The spring that sets a pump's highest pressure needs an enclosure that screws into the top of the control valve and carries the M10 adjusting screw above it. From the valve's top face, the hole is plain and 24.5 mm wide for 2.8 mm, with a 0.4 mm chamfer at its mouth, then M24 x 1.5 down to 16 mm, and 22.5 mm wide below; a 21 mm spring seat moves in it and must be stopped when its upper side is 36.2 mm down. The spring is 17 mm in outside diameter and pushes up with at most 890 N on a 3 mm thick follower, whose top stands 3.8 mm above the face at the highest setting and has to rise another 6.75 mm for the lowest. Oil at up to 80 °C and 2 bar fills the space, must not leak out at the valve's top face and must not be trapped when the seat reaches its stop; 3,000 are made each year.

This is a threaded sleeve with a hexagon head, and its lower end doubles as the stop for the spring seat. It is turned from 27 mm hexagon bar in free-cutting steel, so the flats need no milling, and then blackened.

The 17.5 mm bore guides the spring with 0.25 mm all round. It ends 11 mm above the valve's face, which leaves about 0.4 mm over the follower at the lowest setting. Above it come 10 mm of M10 thread for the screw, which makes the head 21 mm high.

The 22 mm skirt reaches 36.2 mm down. A 2.5 mm hole near its end lets oil pass while the seat covers the opening.

A neck of 21.6 mm under the head makes room for an O-ring. It is also the weakest section. Tightened to 60 N m, the thread pulls with about 12.5 kN on 126 mm², or 99 MPa.

CAD program (build123d, mm):

```python
"""Pressure spring housing."""

from math import cos, radians, tan
from build123d import *

VALVE_TOP = 73
CONTROL_Z = 0
SPOOL_STROKE = 2
SEAT_T = 2.5
ADJUSTER_M = 10


class Pressure:
    """The stage that limits the pressure: 40 to 280 bar, 52 bar a turn; it stands at 280. Its housing is tightened to 60 N m."""
    y, meter, barrel_d, barrel_z = -17, CONTROL_Z, 31, 22
    m, hexagon, head, bore, skirt_d, seat_d = 24, 27, 21, 17.5, 22, 21
    wire, spring_d, coils, free, fitted = 3.4, 17, 5.5, 45.9, 39
    turns = (0, 4.5)  # of the screw, outward


def across_corners(flats):
    return flats / cos(radians(30))


def half_section(*runs):
    """A lathe section through points (diameter, z); a third number is the radius of the arc that leads there."""
    points = [p for run in runs for p in run]
    with BuildSketch(Plane.XZ) as sketch:
        with BuildLine():
            for a, b in zip(points, points[1:] + points[:1]):
                ends = (a[0] / 2, a[1]), (b[0] / 2, b[1])
                RadiusArc(*ends, -b[2]) if len(b) > 2 else Line(*ends)
        make_face()
    return sketch.sketch


def solid_section(profile):
    return half_section([(0, profile[0][1])] * (profile[0][0] > 0), profile, [(0, profile[-1][1])] * (profile[-1][0] > 0))


def facing(origin, normal):
    return Plane(origin, z_dir=normal).location


PORT_NECK = 2.8


def turned(outside, inside=None, flats=None):
    """A piece turned from round bar, or from hexagon bar of these flats."""
    with BuildPart() as piece:
        revolve(half_section(outside, inside) if inside else solid_section(outside), Axis.Z)
        if flats:
            with BuildSketch():
                RegularPolygon(flats / 2, 6, major_radius=False)
            extrude(amount=100, both=True, mode=Mode.INTERSECT)
    return piece.part


def collar(flats, z0, z1):
    """A hexagon's blank, with its corners broken at 30 degrees."""
    d = across_corners(flats) + 0.2
    rise = (d - flats + 1) / 2 * tan(radians(30))
    return [(flats - 1, z0), (d, z0 + rise), (d, z1 - rise), (flats - 1, z1)]


def spring_housing(s):
    """Outside and inside; the skirt's end stops the spring seat."""
    end, neck, roof = s.seat + SEAT_T + SPOOL_STROKE - VALVE_TOP, s.m - 2.4, s.head - 10
    outside = [(s.skirt_d - 0.6, end), (s.skirt_d, end + 0.3), (s.skirt_d, -14), (s.m, -12.8), (s.m, -PORT_NECK - 1.2), (neck, -PORT_NECK), (neck, 0)]
    return outside + [(s.hexagon - 0.2, 0)] + collar(s.hexagon, 0, s.head)[1:], [(ADJUSTER_M, s.head), (ADJUSTER_M, roof), (s.bore, roof), (s.bore, end)]


VENT_D, VENT_AT = 2.5, 3.5  # keeps the spring room open while the seat lies on its stop
s = Pressure

outside, inside = spring_housing(s)
with BuildPart() as housing:
    add(turned(outside, inside, s.hexagon))
    with Locations(facing((0, s.skirt_d / 2, outside[0][1] + VENT_AT), (0, 1, 0))):
        Hole(VENT_D / 2, s.skirt_d / 2)

result = housing.part
```
